- Front end piece of a gear motor: carries the output shaft's bearings and bolts the motor to a machine. Datum: mounting face, z = 0, plus toward the shaft end.
- Machine plate: 35 mm pilot hole, right through; four M4 bolts on a 45 mm circle at 45°, 135°, 225° and 315°.
- Two 6002 bearings (32 mm outside, 9 wide), at z = -7.5 to 1.5 and -17.8 to -8.8. A DIN 472 circlip for a 32 mm bore lies between them.
- Ring gear: 56 mm across, face at z = -16, with a centring recess 42 mm across and 2.1 deep.
- Four M3 cap screws on a 48.5 mm circle: 50 long at 90° and 270°, 40 long at 0° and 180°. Their thread starts at z = -46. Heads stay below the mounting face.
- A 35 mm carrier turns behind z = -18.5.
- Loads: 300 N sideways at z = 22.5, 100 N endways, 4.3 N m.
- 1,500 a year.

The two bearings must line up with each other and with the ring gear, so I turn their bore and the rear spigot in one chucking from 6061-T6 bar. The bore runs straight through at 32.02 mm, which leaves 0.02 mm for retaining compound. A groove 33.7 mm across and 1.3 wide holds the circlip, which takes the 100 N end load.

The pilot is 35 x 2 mm with a 1.5 mm wall round the front bearing. The rear spigot is 41.95 mm across and 2 high, so the outer faces clamp before it reaches the recess floor. It stops 0.5 mm short of the carrier.

The long screws seat 3.3 mm deep, which sinks their 3 mm heads. The short ones seat 12 mm deep and so get 6 mm of thread. Their 6 mm counterbores leave 0.75 mm of metal outside, and 0.45 mm at the chamfered rim, the thinnest place. The M4 holes are tapped 9 mm deep in 12 mm drillings.

The part in FreeCAD (millimetres):

```python
"""Output flange. z = 0 is the mounting face; one bore takes both bearings."""

import FreeCAD as App
import Part
from FreeCAD import Vector

BODY_D = 56
FLANGE_L = 16
PILOT_D, PILOT_H = 35, 2
EDGE = 0.3  # chamfer of turned edges
SEAM = 0.2  # chamfer where two housing pieces meet
SLIP = 0.05
BOND = 0.02
RECESS_D = 42
SPIGOT_H = 2
MOUNT_CIRCLE, MOUNT_D, MOUNT_PITCH, MOUNT_THREAD, MOUNT_DRILLED, MOUNT_SINK = 45, 4, 0.7, 9, 12, 4.6  # thread and drilling are depths, the countersink a diameter
MOUNT_ANGLES = (45, 135, 225, 315)
SCREW_HOLE = 3.4
COUNTERBORE = 6
SCREW_CIRCLE = 48.5
FLUSH_ANGLES = (90, 270)
FLUSH_SEAT = 3.3
DEEP_ANGLES = (0, 180)
DEEP_SEAT = 12
OUT_OD = 32
OUT_W = 9
OUT_FRONT = 1.5  # face of the front bearing, ahead of the mounting face
STOP_GROOVE = 33.7
STOP_SLOT = 1.3
X_FLANGE = -FLANGE_L
X_OUT_BEARINGS = (OUT_FRONT - OUT_W, OUT_FRONT - 2 * OUT_W - STOP_SLOT)


def around(circle, angles):
    """Places on a circle."""
    return [App.Rotation(Vector(0, 0, 1), a).multVec(Vector(circle / 2, 0, 0)) for a in angles]


def disc(d, z0, z1, place=Vector(0, 0, 0)):
    return Part.makeCylinder(d / 2, z1 - z0, place + Vector(0, 0, z0))


def rims(shape, *places):
    """The round edges at each (diameter, z)."""
    circles = [e for e in shape.Edges if isinstance(e.Curve, Part.Circle)]
    return [
        e for e in circles
        if any(abs(2 * e.Curve.Radius - d) < 0.001 and (e.Curve.Center - Vector(0, 0, z)).Length < 0.001 for d, z in places)
    ]


back, seat = X_FLANGE - SPIGOT_H, OUT_OD + BOND
flange = disc(BODY_D, X_FLANGE, 0)
flange = flange.fuse(disc(PILOT_D, 0, PILOT_H))
flange = flange.fuse(disc(RECESS_D - SLIP, back, X_FLANGE))
flange = flange.cut(disc(seat, back, PILOT_H))
flange = flange.cut(disc(STOP_GROOVE, X_OUT_BEARINGS[0] - STOP_SLOT, X_OUT_BEARINGS[0])).removeSplitter()
flange = flange.makeChamfer(
    EDGE,
    rims(flange, (BODY_D, 0), (PILOT_D, PILOT_H), (seat, PILOT_H), (seat, back), (RECESS_D - SLIP, back)),
)
flange = flange.makeChamfer(SEAM, rims(flange, (BODY_D, X_FLANGE)))

holes = []
for angles, depth in ((FLUSH_ANGLES, FLUSH_SEAT), (DEEP_ANGLES, DEEP_SEAT)):
    for p in around(SCREW_CIRCLE, angles):
        holes.append(disc(SCREW_HOLE, back, PILOT_H, p))
        holes.append(disc(COUNTERBORE, -depth, PILOT_H, p))
for p in around(MOUNT_CIRCLE, MOUNT_ANGLES):
    holes.append(disc(MOUNT_D - MOUNT_PITCH, -MOUNT_DRILLED, 0, p))
    holes.append(disc(MOUNT_D, -MOUNT_THREAD, 0, p))
    holes.append(Part.makeCone(0, MOUNT_SINK / 2, MOUNT_SINK / 2, p - Vector(0, 0, MOUNT_SINK / 2)))
for hole in holes:
    flange = flange.cut(hole)

result = flange.removeSplitter()
Part.show(result)
```
